A cable harness comes down inside a robot's hollow column, turns through 90 degrees and leaves by a round window in the side. Each swing of the joint twists it, so it slides in that window millions of times. We want a part that gives it a smooth way out.

The column is aluminium, 63 mm outside and 45 mm inside at that height. The window is 32 mm across and square to the column's axis. The bundle is 18 mm thick where it is clamped, just outside, and made of greased thin leads and 6 mm air tubes. It comes down the middle of the column. The part goes in from outside, must not fall inward, and must stay put without tools. Yearly need: 300.

Sliding leads want a smooth, slippery surface without sharp edges. I turn the liner from acetal, which needs no coating and wears well against greased insulation.

The body is 32.1 mm for the 32 mm window, a light press fit. A flange of 36 × 2 mm stops it against the column's skin. The bore is 24 mm, so the 18 mm bundle has 3 mm all round and can roll as it twists.

The harness bends over the window's upper edge, where the column's inner wall is 22.5 mm from its axis. At the window's sides the metal edge comes further in, to 15.8 mm from the axis, measured along the window. The liner reaches in to 15 mm, so the leads lie on acetal all round and not on the metal edge; with a reach of 17 mm that edge would stand 1.2 mm proud of the liner at the sides. It still leaves 6 mm to the bundle in the middle.

Each mouth of the bore is a round of 3 mm radius that runs smoothly into it, and the 4 mm wall has room for that. Flat 45-degree chamfers would have corners that rub the sliding leads.

The model, in CadQuery:

```python
"""Window liner. z runs outward along the window's axis, from the column's skin."""

import cadquery as cq

LEAD_IN = 0.5
ELBOW_GUIDE = 24
COLUMN_D = 63
LINER_D, LINER_TIGHT = 32, 0.1
LINER_INNER = 15  # its end, from the column's axis
LINER_FLANGE = (36, 2)
LINER_FLARE = 3  # radius of the bore's mouths

LINER_R, LINER_END = (LINER_D + LINER_TIGHT) / 2, LINER_INNER - COLUMN_D / 2

flange = (
    cq.Workplane("XY")
    .circle(LINER_FLANGE[0] / 2)
    .extrude(LINER_FLANGE[1])
    .faces(">Z").edges().chamfer(LEAD_IN)
)

sleeve = (
    cq.Workplane("XY")
    .circle(LINER_R)
    .extrude(LINER_END)
    .faces("<Z").edges().chamfer(LEAD_IN)
)

result = (
    flange.union(sleeve)
    .faces(">Z").workplane(origin=(0, 0, 0)).hole(ELBOW_GUIDE)
    .edges("%CIRCLE").edges(cq.selectors.RadiusNthSelector(0)).fillet(LINER_FLARE)  # both mouths of the bore
)
```
